- Pump cylinder of a hand sprayer, a separate piece plugged into the sprayer's body.
- Datum: centre of its open mouth; distances run inward along the axis, which rises at 24°.
- Piston: lands of 10.85 mm and soft lips of 11.5 mm. Its inner end rests at 8.5 mm, and must be stopped after 8 mm of travel.
- Return spring: 5.6 mm outside, 4 mm inside, standing on the closed end and to be kept central.
- Body: a level socket, 6.6 mm bore and 2.5 mm deep, then 2.1 mm for a 4 × 1.5 O-ring. The inner end of the 2.5 mm length crosses the axis at 22.1 mm. Water passes through it both ways.
- Trigger stop: two prongs press down with 13 N on a level face 7.2 mm above the datum, their tips 1.1 mm ahead of it.
- Support: a cradle of 12.9 mm bore in the body carries the tube from below, starting 1.8 mm inward. A 2 mm keel on the sprayer's barrel passes between the prongs and hooks over the level face's front edge, 3.2 mm ahead of the datum, to keep the cylinder in its socket.
- Pressure: up to 4 bar.
- Mould slides run only square to one another.
- Quantity: 100,000 a year.

A smooth bore and a seamless O-ring seat matter most. I mould the cylinder in PP with a slide at each end: one forms the whole bore, the other the O-ring's nose. The nose runs along the tube's axis, although its spigot is level, so that this slide can draw straight off it.

The bore is 11 mm, which squeezes the lips by 0.25 mm a side, and its floor lies at 16.5 mm to stop the piston. A lead-in opens to 11.9 mm at the mouth. The 0.9 mm wall carries 0.4 × 5.5 / 0.9 = 2.4 MPa at 4 bar.

A post of 3.8 mm centres the spring, with a 1.6 mm water port through it. The spigot is 6.69 mm thick, a light press that locates while the O-ring seals. The prongs land on a level shelf, 12 mm wide, moulded on top of the mouth. The solid root of the spigot is about 5 mm thick and may sink a little.

The part in OpenSCAD (millimetres):

```openscad
/*
Cylinder. Its axis is z, running inward, with y on the upper side. The datum, the centre of the mouth, lies at z = MOUTH.

CYLINDER_Z and SHELF_Z are heights in the sprayer's body, where the origin lies at CYLINDER_Z.
CYLINDER_X is the mouth of the body's socket, measured level from the origin.
*/

$fn = 96;
eps = 0.01;

DRAFT = 1;
CORE_DRAFT = 0.6;
TIGHT = 0.09;
CYLINDER_ANGLE = 24;
CYLINDER_Z = 35;
CYLINDER_D = 12.8;
MOUTH = -24.3;
MOUTH_RING_W = 13;
MOUTH_RING_H = 13.6;
MOUTH_RING_L = 1.6;
BORE = 11;
BORE_END = -7.8;
CYLINDER_END = -6.8;
LEAD_IN_D = 11.9;
LEAD_IN_L = 1;
// a level shelf on its mouth, the trigger's forward stop
SHELF_W = 12;
SHELF_Z = 32.3;
SHELF_END = -13;
POST_D = 3.8;
POST_L = 3;
PORT_D = 1.6;
CYLINDER_X = -4.5;
SPIGOT_D = 6.6;
SPIGOT_L = 2.5;
BOSS_D = 8.8;
NOSE_D = 4.2;
GLAND_W = 2;
COS = cos(CYLINDER_ANGLE);
SIN = sin(CYLINDER_ANGLE);

// What a drafted core loses in radius over a length.
function lean(length) = length * tan(CORE_DRAFT);

// A solid of revolution from (radius, z) corners.
module turned(outline) {
    rotate_extrude() polygon(outline);
}

// The end face of a level spigot, seen from the slanted tube that carries it.
module shoulder(x) {
    translate([0, 0, (x + SPIGOT_L) / COS])
        rotate([CYLINDER_ANGLE, 0, 0])
            children();
}

// A level spigot on its root. The O-ring's nose runs on along the tube, so that one slide forms it all round.
module spigot(x, root_d, root_l) {
    r = (SPIGOT_D + TIGHT) / 2;
    root = -SPIGOT_L;
    slant = tan(CYLINDER_ANGLE);
    shoulder(x) {
        turned([
            [0, root - root_l], [root_d / 2, root - root_l], [root_d / 2, root - 0.02],
            [r, root], [r, 0], [0, 0]
        ]);
        multmatrix([
            [1, 0, 0, 0],
            [0, 1, slant, -slant * GLAND_W / 2],
            [0, 0, 1, 0],
            [0, 0, 0, 1]
        ])
            translate([0, 0, -eps])
                cylinder(d = NOSE_D, h = GLAND_W + eps);
    }
}

// The bore with its lead-in, round the spring's post, and the port through that post.
module cylinder_core() {
    post = BORE_END - POST_L;
    turned([
        [0, MOUTH - eps], [LEAD_IN_D / 2, MOUTH - eps], [LEAD_IN_D / 2, MOUTH],
        [BORE / 2, MOUTH + LEAD_IN_L], [BORE / 2, BORE_END], [POST_D / 2, BORE_END],
        [POST_D / 2 - 0.1, post], [PORT_D / 2 + lean(-post), post], [PORT_D / 2, 3], [0, 3]
    ]);
}

r = CYLINDER_D / 2;

// The shelf's outline, as (above, along) the cylinder's axis
front = (SHELF_Z - CYLINDER_Z - MOUTH * SIN) / COS;
rear = SHELF_Z - CYLINDER_Z - SHELF_END * SIN;

module shelf_outline() {
    polygon([[0, MOUTH], [0, SHELF_END], [rear * COS, SHELF_END + rear * SIN], [front, MOUTH]]);
}

// Widest in the middle, drafted towards both sides
module shelf() {
    rotate([90, 0, 90])
        hull() {
            linear_extrude(eps, center = true) shelf_outline();
            linear_extrude(SHELF_W, center = true)
                offset(delta = -SHELF_W / 2 * tan(DRAFT)) shelf_outline();
        }
}

module body() {
    turned([
        [0, MOUTH], [r, MOUTH], [r, CYLINDER_END - 0.6],
        [r - 0.5, CYLINDER_END - 0.1], [0, CYLINDER_END + 0.1]
    ]);
}

module mouth_ring() {
    translate([0, 0, MOUTH])
        linear_extrude(MOUTH_RING_L)
            scale([MOUTH_RING_W / 2, MOUTH_RING_H / 2]) circle(r = 1);
}

difference() {
    union() {
        shelf();
        body();
        mouth_ring();
        spigot(CYLINDER_X, BOSS_D - 0.5, 4);
    }
    cylinder_core();
}
```
